The left side arm of a light metal spectacle frame runs from the hinge to behind the ear and grips the head by its own spring. Distances are from the hinge pin. The frame's corner piece ends in the plane of the pin, 3 mm high, with its outer face 3.5 mm outboard; the arm should meet it flush and stop there when open. A hinge plate 1 mm thick lies along the arm's inner side for the first 9 mm. The ear's top is about 96 mm back, where the head pushes outward with 0.7 N. A plastic tip covers the arm from 79 mm on; it is 2.2 mm across at its mouth and needs 0.5 mm of wall. A fitter bends the arm cold at the ear. The shop has no swaging machine. 20,000 a year.

Spring and a thin line both point to hard-drawn 301 stainless wire. I take 1.5 mm at the hinge, where bending is greatest: at the end of the hinge plate 0.7 N × 87 mm gives about 185 MPa. The tip leaves room for only 1.2 mm, so the wire tapers between 45 and 59 mm and continues as a 1.2 mm core. Without a swager the taper and core are ground.

The first 4 mm is pressed flat, 0.6 mm thick and 2.9 high. That gives the hinge plate a face to be brazed to and nearly matches the corner piece's height, with the outer faces flush. It runs out to round over 1.8 mm.

From 59 mm the wire bows inward by 7.5 degrees to follow the head. At 96 mm it bends down through 48 degrees at 25 mm radius, turned 30 degrees inward, which a fitter can open or close.

The model, in CadQuery:

```python
"""Left temple."""

import cadquery as cq

END_THICK = 1.8
PIN_INSET = 1.7
CORE_D = 1.2
WIRE_D, FLAT_LENGTH, TAPER_AT = 1.5, 4, 45
FLAT_THICK, FLAT_WIDTH, FLAT_RUNOUT = 0.4 * WIRE_D, 1.96 * WIRE_D, 1.2 * WIRE_D
WIRE_X = PIN_INSET + END_THICK - WIRE_D / 2
TEMPLE_STRAIGHT, BOW, BOW_R = 59, 7.5, 150
EAR_STRAIGHT, EAR_BEND, EAR_R, EAR_LEG, EAR_TURN_IN = 17, 48, 25, 17.5, 30  # the core runs on into the wide, flat end of the plastic tip
EAR = (
    cq.Location((WIRE_X - BOW_R, TEMPLE_STRAIGHT, 0), (0, 0, BOW))
    * cq.Location((BOW_R, 0, 0), (0, EAR_TURN_IN, 0))
)
LEG = cq.Location((0, EAR_STRAIGHT, -EAR_R), (-EAR_BEND, 0, 0)) * cq.Location((0, 0, EAR_R))


def ear_path():
    return (
        cq.Workplane("YZ")
        .lineTo(EAR_STRAIGHT, 0)
        .tangentArcPoint(LEG.toTuple()[0][1:], relative=False)
        .polarLine(EAR_LEG, -EAR_BEND)
        .wire()
        .val()
    )


def core_path():
    bow = cq.Edge.makeTangentArc(
        cq.Vector(WIRE_X, TEMPLE_STRAIGHT, 0), cq.Vector(0, 1, 0), cq.Vector(*EAR.toTuple()[0])
    )
    return cq.Wire.assembleEdges([bow, *ear_path().moved(EAR).Edges()])


FLAT_X = WIRE_X + (WIRE_D - FLAT_THICK) / 2

flat = cq.Workplane("XZ", origin=(FLAT_X, 0, 0)).rect(FLAT_THICK, FLAT_WIDTH).extrude(-FLAT_LENGTH)
runout = (
    cq.Workplane("XZ", origin=(FLAT_X, FLAT_LENGTH, 0))
    .rect(FLAT_THICK, FLAT_WIDTH)
    .transformed(offset=(WIRE_X - FLAT_X, 0, -FLAT_RUNOUT))
    .circle(WIRE_D / 2)
    .loft(ruled=True)
)
rod = (
    cq.Workplane("XZ", origin=(WIRE_X, FLAT_LENGTH + FLAT_RUNOUT, 0))
    .circle(WIRE_D / 2)
    .extrude(FLAT_LENGTH + FLAT_RUNOUT - TAPER_AT)
)
taper = cq.Workplane(
    obj=cq.Solid.makeCone(
        WIRE_D / 2,
        CORE_D / 2,
        TEMPLE_STRAIGHT - TAPER_AT,
        cq.Vector(WIRE_X, TAPER_AT, 0),
        cq.Vector(0, 1, 0),
    )
)
core = (
    cq.Workplane("ZX", origin=(WIRE_X, TEMPLE_STRAIGHT, 0))
    .circle(CORE_D / 2)
    .sweep(core_path(), transition="transformed")
)

result = flat.union(runout).union(rod).union(taper).union(core)
```
